Between the robot's two disruptor barrels sits an aiming camera with a laser. It needs a mount that stays still while the barrels recoil past it.

Take the point midway between the barrel axes as datum, seen from the front, in mm.

- The barrels lie 57 to each side. Each carries a sliding collar of 22 mm radius, with a foot that tapers to 8 mm radius 44 below the barrel.
- Two fixed posts end in M6 threads at 37.5 to each side and 39 below. They take M6 x 25 screws with 10 mm of thread.
- The camera, 60 wide and 30 high, weighs 170 g. It has two M5 threads in its back, 18 to each side at datum height, for M5 x 25 screws with 10 mm of thread.

Aim must survive every shot. 30 a year, outdoors.

The posts stand low and the camera high, with collars moving on both sides, so the mount is a plate that fits the space between them. It is cut by laser from 6061, drilled, tumbled and painted.

Both screw lengths leave 15 mm for the plate. That is far more than a 170 g camera needs for strength, but stiffness is what keeps the aim.

The upper part is 54 mm wide near its top, enough for the camera's two screws. From its top corners two legs spread down and outward to round feet of 6.5 mm radius on the posts, and pass the round part of the collars at about 3.6 mm. The feet come closest to anything that moves, with about 2.4 mm to the collars' tapered sides. The underside between the legs is hollow.

The camera's screws go in from behind and the posts' screws from the front, so the camera is fixed to the bar first and the pair is then set on the posts.

The part in OpenSCAD (millimetres):

```openscad
/*
Sight bar. It stands on two fixed posts, between the collars and out of their way.

X points forward and Y up; the origin lies midway between the barrel axes, in the bar's back face.
SIGHT_POST counts its height from a point BARREL_RISE below that origin.
*/

$fn = 96;

SIDES = [1, -1];  // right, left
CLEAR_5 = 5.5;  // ISO 273 medium holes
CLEAR_6 = 6.6;
BARREL_RISE = 23;
SIGHT_POST = [-16, 37.5];
SIGHT_T = 15;
SIGHT_SCREWS = 18;

function towards(angle, length) = length * [cos(angle), sin(angle)];

// Where a band that runs anticlockwise round circles [x, y, radius] leaves one for the next; a negative radius is a hollow.
function leaving_angle(c0, c1) =
    atan2(c1[1] - c0[1], c1[0] - c0[0])
    - acos((c0[2] - c1[2]) / norm([c1[0] - c0[0], c1[1] - c0[1]]));

function rim(circle, angle) = [circle[0], circle[1]] + towards(angle, circle[2]);

function full_turn(angle) = angle - 360 * floor(angle / 360);

function wrap(circle, start, end) =
    circle[2] > 0 ? full_turn(end - start) : -full_turn(start - end);

// A face whose edge runs anticlockwise round circles [x, y, radius]; a negative radius is a hollow.
module around(circles) {
    n = len(circles);
    angles = [for (k = [0:n - 1]) leaving_angle(circles[k], circles[(k + 1) % n])];
    polygon([
        for (k = [0:n - 1])
            let (
                start = angles[(k + n - 1) % n],
                sweep = wrap(circles[k], start, angles[k]),
                steps = max(1, ceil(abs(sweep) / 360 * $fn))
            )
            for (i = [0:steps]) rim(circles[k], start + sweep * i / steps)
    ]);
}

module drill(points, d) {
    for (p = points) translate(p) circle(d = d);
}

y = SIGHT_POST[0] - BARREL_RISE;
z = SIGHT_POST[1];

rotate([90, 0, 90])
    linear_extrude(SIGHT_T)
        difference() {
            around([[6, -22, 5], [6, 22, 5], [y, z, 6.5], [-26, 12, -8], [-26, -12, -8], [y, -z, 6.5]]);
            drill([for (s = SIDES) [y, s * z]], CLEAR_6);
            drill([for (s = SIDES) [0, s * SIGHT_SCREWS]], CLEAR_5);
        }
```
